We need a free-running rear wheel for a small indoor toy that steers itself at the front. The left and right wheels turn at different speeds in bends, so each has its own fixed steel pin, 3 mm in diameter, 11 mm above the floor.

Measured outward along the pin from the chassis face, the underside of the pin's head is at 4.3 mm. The head is 5.2 mm across. The chassis notch round the wheel is 24 mm long, centred on the pin. The toy weighs 3.3 N and a hand may press on it with 15 N; a tilt can put all of that on one wheel. Speed is about 0.2 m/s on hard floors, with dust and a little grease. The outer face is partly visible. Quantity: 200,000 a year.

The pin's height fixes the diameter at 22 mm, which leaves 1 mm to each end of the notch. The 4 mm width leaves 0.3 mm of end play under the pin's head.

I mould it in polypropylene, which slides on greased steel without a bush. The bore is 3.2 mm, for 0.2 mm of running play. Even with toy and hand on one wheel the pressure is only 18.3 N / (3 × 3.4 mm) = 1.8 MPa.

A solid disc would sink as it cools, so the wheel is dished: a 1.5 mm web joins a hub 5.7 mm across to a 1.7 mm rim. Eight low spokes on the outer face give it the look of a wheel and stay 0.1 mm below the rim's face. The tread has 1 mm chamfers at both edges. The bore has 0.3 mm chamfers, which help it onto the pin.

CAD program (FreeCAD, mm):

```python
"""Rear wheel. Each runs free on its own pin, which lies along z.

The wheel's inner face is on z = 0 and its outer face on z = 4; the chassis face lies up to 0.3 mm below z = 0, by the end play.
"""

import math
import FreeCAD as App
import Part
from FreeCAD import Vector

PLAY = 0.2  # between faces that run on each other
STOUT_PIN = 3
REAR_WHEEL = 22
WHEEL_WIDE = 4
SPOKES = 8


def pad(u0, u1, v0, v1, start, end, draft):
    """A bar along x that narrows from start to end by its draft."""
    inset = (end - start) * math.tan(math.radians(draft))
    section = Part.makePolygon([
        Vector(u0, v0, start),
        Vector(u0, v1, start),
        Vector(u0, v1 - inset, end),
        Vector(u0, v0 + inset, end),
        Vector(u0, v0, start),
    ])
    return Part.Face(section).extrude(Vector(u1 - u0, 0, 0))


def wheel(d, wide, crowned, bore):
    """A dished wheel with a hub."""
    hub = bore / 2 + 1.25
    lead = 0.3
    points = [
        (bore / 2 + lead, 0),
        (hub, 0),
        (hub + 0.1, wide - 2.2),
        (d / 2 - 1.8, wide - 2.2),
        (d / 2 - 1.7, 0),
        (d / 2 - crowned, 0),
        (d / 2, crowned),
        (d / 2, wide - crowned),
        (d / 2 - crowned, wide),
        (d / 2 - 2.4, wide),
        (d / 2 - 2.8, wide - 0.7),
        (hub + 0.6, wide - 0.7),
        (hub + 0.2, wide),
        (bore / 2 + lead, wide),
        (bore / 2, wide - lead),
        (bore / 2, lead),
    ]
    section = Part.makePolygon([Vector(r, 0, z) for r, z in points + points[:1]])
    return Part.Face(section).revolve(Vector(0, 0, 0), Vector(0, 0, 1), 360)


disc = wheel(REAR_WHEEL, WHEEL_WIDE, 1, STOUT_PIN + PLAY)
# the spokes' ends lie inside the hub and the rim
spoke = pad(2.6, REAR_WHEEL / 2 - 2, -0.8, 0.8, WHEEL_WIDE - 0.9, WHEEL_WIDE - 0.1, 10)
spokes = [spoke.rotated(Vector(0, 0, 0), Vector(0, 0, 1), 360 * k / SPOKES) for k in range(SPOKES)]

result = disc.multiFuse(spokes).removeSplitter()
Part.show(result)
```
